- Marks the angle on the degree scale of a rotary table.
- Fixed to a flat, upright pad by two M4 button-head screws, 18 mm apart on a level line. Datum: midway between them.
- Scale: on the rim of a 110 mm table, 3.5 mm behind the pad's plane. Its lines start 15 mm above the datum and are 3 to 6 mm long.
- Zero must be adjustable by at least 1° either way.
- Pad: 34 mm or more wide around the screws.
- Coolant, chips and the odd knock; no working load.
- 1,500 a year.

A flat piece is enough, because the pad already stands just in front of the rim. I laser cut it from 2 mm mild steel, stiff enough for a knock, and zinc plate it.

The plate is 32 x 17 mm. From it a 6 mm tongue rises to a 90° point, 16 mm above the screws. This puts the tip 1 mm up the scale and leaves 2 mm of the shortest lines in sight. A tongue 19 mm high would reach too far: seen square on, it would be 2 mm wide where the 3 mm lines end, and so hide each of them just when it should be read.

The screws pass through level slots, 7 x 4.5 mm. An M4 screw can shift 1.5 mm either way in them, which is about 1.5° at the rim. The narrowest web, at the slots' outer ends, is 3.5 mm, wider than the sheet is thick, so it cuts cleanly.

The 3.5 mm gap to the rim gives some parallax, so the scale must be read square on.

The model, in CadQuery:

```python
"""Pointer, lying on its back: the origin is the datum on the pad, and Y runs up toward the scale."""

import cadquery as cq

POINTER_T = 2
POINTER_W = 32
POINTER_H = 17
TONGUE_W = 6
TONGUE_TOP = 16
POINTER_SCREW_Y = 9
POINTER_SLOT = (7, 4.5)

half = TONGUE_W / 2
tongue = (
    cq.Workplane("XY")
    .polyline([(-half, 0), (half, 0), (half, TONGUE_TOP - half), (0, TONGUE_TOP), (-half, TONGUE_TOP - half)])
    .close()
    .extrude(POINTER_T)
)

pointer = (
    cq.Workplane("XY")
    .box(POINTER_W, POINTER_H, POINTER_T, centered=(True, True, False))
    .edges("|Z")
    .fillet(1.5)
    .union(tongue)
    .faces(">Z")
    .workplane(origin=(0, 0, 0))
    .pushPoints([(-POINTER_SCREW_Y, 0), (POINTER_SCREW_Y, 0)])
    .slot2D(*POINTER_SLOT)
    .cutThruAll()
)

result = pointer
```
